Under a mower's deck, the engine's crankshaft (25 mm, with an 8 mm parallel key) turns at 2,800 rpm and has to drive a 2 kW generator at about 4,100 rpm through an A-section V-belt, 13 × 8 mm, whose other pulley is 78 mm across. The piece sits between a shoulder on the crankshaft and the blade's hub, 20 mm apart, which clamp it, with the belt's middle halfway between them; a guard's side lies 62 mm from the axis. It passes about 8 N m, in dust and damp, and 500 are made a year.

The speeds set the size. The belt's cords run about 2.75 mm below the rim, so the pulley needs (78 − 5.5) × 4,100 / 2,800 + 5.5 = 112 across. That leaves 6 mm to the guard.

It lies in the clamped stack that also holds the blade, so both faces must be square and strong. I turn it from a slug of C45 and zinc plate it with the bore masked. Its length is exactly the 20 between shoulder and hub.

The groove follows ISO 4183 for an A belt on a pulley this small. It has 34° between its flanks, is 13 wide at the rim and 12 deep. An 8 mm belt lies flush with the rim and keeps 4 mm of air beneath, so it wedges on its flanks and never rides on the bottom. Lands of 3.5 remain at each side.

The 25 bore has a keyway 8 wide and 3.3 deep, broached right through. The key sees 8 / 0.0125 = 640 N, or 4 MPa of shear. Chamfers of 0.5 ease the pulley onto the shaft.

CAD program (build123d, mm):

```python
"""Engine pulley."""

import math
from build123d import *

LEAD_IN = 0.5  # chamfer at the mouths of bores and the ends of spigots
KEY = {17: (5, 3, 2.3), 20: (6, 3.5, 2.8), 25: (8, 4, 3.3)}  # DIN 6885 by shaft: width, depth in shaft, depth in hub
CRANK_D = 25
PULLEY_L = 20
BELT_W = 13
GROOVE_DEPTH = 12
GROOVE_ANGLE = 34
ENGINE_PULLEY_D = 112


def half_section(points):
    """A turned piece's half section from its (radius, z) corners."""
    return Face(Wire.make_polygon([(r, 0, z) for r, z in points]))


def mouths(part, d):
    """The round edges of that diameter on a turned piece's two end faces."""
    ends = part.edges().group_by(Axis.Z)
    return [edge for edge in (ends[0] + ends[-1]).filter_by(GeomType.CIRCLE) if abs(2 * edge.radius - d) < 0.005]


def keyway(shaft):
    """Section of a hub's keyway, which lies toward +x."""
    width, _, depth = KEY[shaft]
    return Face(Wire.make_polygon([(0, -width / 2), (shaft / 2 + depth, -width / 2), (shaft / 2 + depth, width / 2), (0, width / 2)]))


GROOVE_TAPER = math.tan(math.radians(GROOVE_ANGLE / 2))
GROOVE_ROOT = BELT_W - 2 * GROOVE_DEPTH * GROOVE_TAPER
d = ENGINE_PULLEY_D
shaft = CRANK_D

with BuildPart() as sheave:
    Cylinder(d / 2, PULLEY_L)
    revolve(half_section([(d / 2, BELT_W / 2), (d / 2 - GROOVE_DEPTH, GROOVE_ROOT / 2), (d / 2 - GROOVE_DEPTH, -GROOVE_ROOT / 2), (d / 2, -BELT_W / 2)]),
            Axis.Z, mode=Mode.SUBTRACT)
    Hole(shaft / 2)
    chamfer(mouths(sheave, shaft), LEAD_IN)
    extrude(keyway(shaft), PULLEY_L, both=True, mode=Mode.SUBTRACT)

result = sheave.part
```
